Four of these seats touch the crankshaft in a loader head, one on each gripper finger, and 100 are used a year. Each must centre journals from 45 to 65 mm, and the finger may shift at most 13 mm between those sizes. With the origin on the axis of a 54 mm journal, the finger's face is at y = −45, 15 mm thick, and runs down to z = −43. It has a groove 14 mm high and 3 deep at z = 0, and M4 screws at z = ±16 that reach 9.5 mm past the face. The two fingers of a gripper press with up to 1.9 kN together, half of it each, but one that meets the journal alone takes it all. Once the air is let out only 121 N remain at each finger, and each seat must still carry 61 N of shaft weight without being pushed open. Chips and coolant get between seat and journal.

A V seats every diameter on two lines and reaches under the journal. At 120° the finger shifts 10 / sin 60° = 11.5 mm over the range; at 90° it would be 14.1. The weight then spreads the jaw with 61 / tan 30° = 106 N, less than the 121 N left without air.

The flanks run to y = −21, so a 65 mm journal still touches 1.6 mm inside their edge. In a grip each flank carries 543 N on a 15 mm line, about 240 MPa on a 45 mm journal; with the full force on one finger it is 1,085 N and about 340 MPa. With chips about, that calls for a hard face: 16MnCr5, milled, case-hardened and ground. A 4 mm radius run-out at the V's root lets the wheel finish both flanks.

A 13.96 mm tongue fits the groove and takes the weight, so the two M4 screws only hold the pad on. Small reliefs beside the tongue let it seat flat.

CAD program (CadQuery, mm):

```python
"""Pad."""

import math
import cadquery as cq

BOTH = (-1, 1)
DRILL_POINT = 118
JOURNAL_D = 54
RELIEF_W, RELIEF_DEPTH, ROOT_R = 3, 1, 0.5  # run-out for the grinding wheel beside the tongue
FINGER_T = 15
FINGER_W = 40
FINGER_OUT = -85
FINGER_TIP = -43
VEE, PAD_LIP, PAD_BROW, PAD_SCREW_Z, VEE_R = 120, -21, 32, 16, 4
TONGUE_W, TONGUE_H, TONGUE_PLAY = 14, 3, 0.04
FINGER_IN = FINGER_OUT + FINGER_W
VEE_Y = -JOURNAL_D / 2 / math.sin(math.radians(VEE / 2))
VEE_HALF = (PAD_LIP - VEE_Y) * math.tan(math.radians(VEE / 2))


def tapped_hole(d, pitch, depth):
    """A tapped hole running along +Y from the origin, with the drill's point beyond the thread."""
    core, deep = d - pitch, depth + 3 * pitch
    tip = deep + core / 2 / math.tan(math.radians(DRILL_POINT / 2))
    return (
        cq.Workplane("XY")
        .polyline([(0, 0), (d / 2, 0), (d / 2, depth), (core / 2, depth), (core / 2, deep), (0, tip)])
        .close()
        .revolve(360, (0, 0, 0), (0, 1, 0))
    )


def make_pad():
    """A V for journals of 45 to 65 mm; its origin lies on the shaft's axis."""
    side = cq.Workplane("YZ")
    pad = (
        side.polyline([
            (FINGER_IN, FINGER_TIP), (PAD_LIP, FINGER_TIP), (PAD_LIP, -VEE_HALF), (VEE_Y, 0), (PAD_LIP, VEE_HALF), (PAD_LIP, PAD_BROW),
            (FINGER_IN + 1, -FINGER_TIP), (FINGER_IN, -FINGER_TIP),
        ])
        .close()
        .extrude(FINGER_T / 2, both=True)
    )
    # run-out for the grinding wheel
    runout = cq.Workplane("YZ").center(VEE_Y + VEE_R / 2, 0).circle(VEE_R).extrude(FINGER_T, both=True)
    tongue = (
        cq.Workplane("YZ")
        .center(FINGER_IN, 0)
        .rect(2 * (TONGUE_H - 5 * TONGUE_PLAY), TONGUE_W - TONGUE_PLAY)
        .extrude(FINGER_T / 2, both=True)
    )
    pad = pad.cut(runout).union(tongue)

    for s in BOTH:
        relief = (
            cq.Workplane("YZ")
            .center(FINGER_IN, s * (TONGUE_W - TONGUE_PLAY + RELIEF_W) / 2)
            .rect(2 * RELIEF_DEPTH, RELIEF_W)
            .extrude(FINGER_T, both=True)
            .edges("|X")
            .fillet(ROOT_R)
        )
        screw = tapped_hole(4, 0.7, 11).translate((0, FINGER_IN, s * PAD_SCREW_Z))
        pad = pad.cut(relief).cut(screw)
    return pad


result = make_pad()
```
